- Needed: 120,000 a year, one for each end of a 1U rack panel. It joins the panel's body to the rack post and comes off with a screwdriver.
- Datum: the body's end, at mid-height and on its front face; x runs outward.
- Body: 1.2 mm sheet with 3.4 mm holes at x = -6.5, 20 apart in height, for M3 screws from the front, with teeth under their heads that cut through the body's powder. Behind the sheet, 2.9 mm is free in depth and 38.6 mm in height.
- A brush inside the body ends at x = -10.5, with its back 15.1 to 20.1 above mid-height; this part keeps it centred.
- Post: M6 screws at x = 12.55, 31.75 apart. The panel's outer edge is at x = 21.3; its height is 43.65 at most, finished.
- Its face sits level with the body's.
- Load: a 50 N push anywhere on the panel, at most 3.4 N·m of bending at the rack screws and 3.0 at the body's end.
- Earth path from body to bare post: 0.1 ohm or less.

Two planes have to meet in one piece: the visible plate level with the body's face, and a tongue behind it. A 1.2 mm step at 45° joins them, coined in 2 mm DC01 steel. That thickness gives M3 four turns of thread and still passes the 2.9 mm gap when coated.

The tongue is 37.5 mm high, to clear the body's bends, and 10 mm long, so it stops 0.5 mm short of the brush. The shoulders stand 0.4 mm off the body's end, leaving room for two coats of powder and the screws' play.

The 10 x 7 mm slots give M6 screws some sideways play. Top and bottom are symmetrical, so one progressive die serves both ends. Threads and the lands round the slots are masked from the powder to carry the earth.

The step's wall is only 1.4 mm. At 3.0 N·m it sees 3,000/(43.4 x 1.41²/6), about 210 MPa, which is just past the steel's yield of about 200, so it must be tested.

The part in OpenSCAD (millimetres):

```openscad
// Ear. Slotted plate, level with the body's face, and a tongue with two tapped holes that lies behind it.

$fn = 96;

WIDTH = 482.6;
HEIGHT = 43.4;
RACK_X = 465.1;
RACK_Z = 31.75;
SLOT_L = 10;
SLOT_W = 7;
BODY_L = 440;
DEPTH = 7.7;
BODY_T = 1.2;
SCREW_IN = 6.5;
SCREW_Z = 20;
EAR_L = (WIDTH - BODY_L) / 2;
EAR_T = 2;  // four turns of M3
EAR_CORNER = 4;
TONGUE_L = 10;
TONGUE_H = 37.5;
TONGUE_CORNER = 1;  // corners rounded
SEAM = 0.4;  // the shoulders and the foot of the step, from the body's end: room for two coats and the screws' play
STEP_R = 0.5;  // the step is coined at 45 degrees, which leaves a small V at the seam
SLOT_X = (RACK_X - BODY_L) / 2;
THREAD = 3;
SPARE = 1;  // the bent strip runs this far past the outline, which trims it
EPS = 0.01;

// The ear seen from above, stepped back by the body's thickness; x = 0 is the body's end.
front = [
    [-TONGUE_L - SPARE, BODY_T],
    [SEAM, BODY_T],
    [SEAM + BODY_T, 0],
    [EAR_L + SPARE, 0]
];

module ear() {
    linear_extrude(HEIGHT + 2 * SPARE, center = true)
        offset(r = STEP_R) offset(delta = -STEP_R)  // outer bends
        offset(r = -STEP_R) offset(delta = STEP_R)  // inner bends
            polygon(concat(front, [for (i = [3:-1:0]) front[i] + [0, EAR_T]]));
}

// The ear seen from the front, x and z.
module outline() {
    // Rounds the inner corners, where the tongue meets the shoulders.
    offset(r = -TONGUE_CORNER) offset(delta = TONGUE_CORNER) {
        hull() {
            translate([SEAM, -HEIGHT / 2]) square([1, HEIGHT]);
            for (s = [-1, 1])
                translate([EAR_L - EAR_CORNER, s * (HEIGHT / 2 - EAR_CORNER)])
                    circle(EAR_CORNER);
        }
        hull() {
            translate([SEAM, -TONGUE_H / 2]) square([1, TONGUE_H]);
            for (s = [-1, 1])
                translate([-TONGUE_L + TONGUE_CORNER, s * (TONGUE_H / 2 - TONGUE_CORNER)])
                    circle(TONGUE_CORNER);
        }
    }
}

module slots() {
    for (s = [-1, 1])
        translate([SLOT_X, s * RACK_Z / 2])
            hull()
                for (e = [-1, 1])
                    translate([e * (SLOT_L - SLOT_W) / 2, 0]) circle(d = SLOT_W);
}

module holes() {
    for (s = [-1, 1])
        translate([-SCREW_IN, s * SCREW_Z / 2]) circle(d = THREAD);
}

intersection() {
    ear();
    rotate([90, 0, 0])
        translate([0, 0, -DEPTH])
            linear_extrude(DEPTH + EPS)
                difference() {
                    outline();
                    slots();
                    holes();
                }
}
```
